- Props up the ridge of a boom's nose frame, one strut on each side.
- Datum: the nose's middle plane, and the top of its rear beam.
- Foot: on that beam's top, at 470 mm from the middle. The beam is 40 mm wide, but its edges are rounded to 6 mm, so only 28 mm of the top is flat.
- Head: under a flat bar 80 mm wide, 235 mm higher, at 215 mm from the middle. The bar ends at 250 mm.
- Both ends lie in one upright plane across the machine.
- Load: 16 kN compression, with about 0.35 kN m of bending fore and aft, since the cylinder pulls behind the strut.
- Weather and dust; 300 a year.

A square tube of 40 × 40 × 3 is as wide as the beam it stands on. Its front and rear walls thus stand over the beam's rounded edges, with a gap that opens from 1 to 6 mm. The weld must fill this groove, as these two walls carry most of the bending. The tube's area of about 430 mm² carries 16 kN at 37 MPa. The fore-and-aft bending adds 0.35 kN m / 4,850 mm³ = 72 MPa, so about 110 MPa in all, against 355 for S355. At 347 mm long, buckling is no concern.

The strut leans 47° from vertical, and both ends are sawn level, parallel to each other. Each cut face is then 59 mm long. Under the ridge bar it ends 5 mm short of the bar's end, which leaves a ledge for the weld.

Two saw cuts at one angle make the whole part, and it fits either side.

The model, in build123d:

```python
"""Nose strut, lying along X with the middle of its foot at the origin. On the machine this X leads up and inward to the ridge, and Z points rearward on the left strut, forward on the right."""

import math
from collections import namedtuple
from build123d import *

ARM_TUBE = (40, 80, 4)
TRUSS_TUBE = (40, 40, 3)
APEX_BAR = (80, 50, None)
LUG_REACH = 45
NOSE_APEX_Z = 300
NOSE_BEAM_Y = -LUG_REACH - ARM_TUBE[0] / 2
NOSE_STRUT_XS = (470, 215)
X, Y, Z = Vector(1, 0, 0), Vector(0, 1, 0), Vector(0, 0, 1)


def at(point, z=Z, x=None):
    """A place with its own z, and x as near to the given way as that allows."""
    z = Vector(z).normalized()
    x = Vector(x or (Y if abs(z.X) > 0.9 else X))
    return Location(Plane(point, x - z * x.dot(z), z))


def spot(place, *point):
    return (place * Pos(*point)).position


def way(place, direction):
    return spot(place, *direction) - place.position


Member = namedtuple("Member", "section long start end place")


def member(section, a, b, up=Z, start=None, end=None):
    """A sawn length from a to b. start and end are the normals of its cuts, if these aren't square."""
    along = (Vector(b) - Vector(a)).normalized()
    place = at(a, Vector(up) - along * along.dot(Vector(up)), along)
    cuts = [way(place.inverse(), Vector(n or along).normalized()) for n in (start, end)]
    return Member(section, (Vector(b) - Vector(a)).length, *(n * math.copysign(1, n.X) for n in cuts), place)


def section(stock, plane=Plane.YZ):
    w, h, wall = stock
    with BuildSketch(plane) as sketch:
        if h is None:
            Circle(w / 2)
            if wall:
                Circle(w / 2 - wall, mode=Mode.SUBTRACT)
        elif wall:
            RectangleRounded(w, h, 1.5 * wall)
            RectangleRounded(w - 2 * wall, h - 2 * wall, 0.5 * wall, mode=Mode.SUBTRACT)
        else:
            Rectangle(w, h)
    return sketch.sketch


def sawn(m):
    """A length of stock along X with both its cuts."""
    spare = 3 * m.section[0]
    extrude(section(m.section, Plane.YZ.offset(-spare)), m.long + 2 * spare, dir=X)
    split(bisect_by=Plane((0, 0, 0), z_dir=m.start), keep=Keep.TOP)
    split(bisect_by=Plane((m.long, 0, 0), z_dir=m.end), keep=Keep.BOTTOM)


NOSE_STRUT = member(TRUSS_TUBE, (NOSE_STRUT_XS[0], NOSE_BEAM_Y, ARM_TUBE[1] / 2), (NOSE_STRUT_XS[1], NOSE_BEAM_Y, NOSE_APEX_Z - APEX_BAR[1] / 2), Y, Z, Z)

with BuildPart() as strut:
    sawn(NOSE_STRUT)

result = strut.part
```
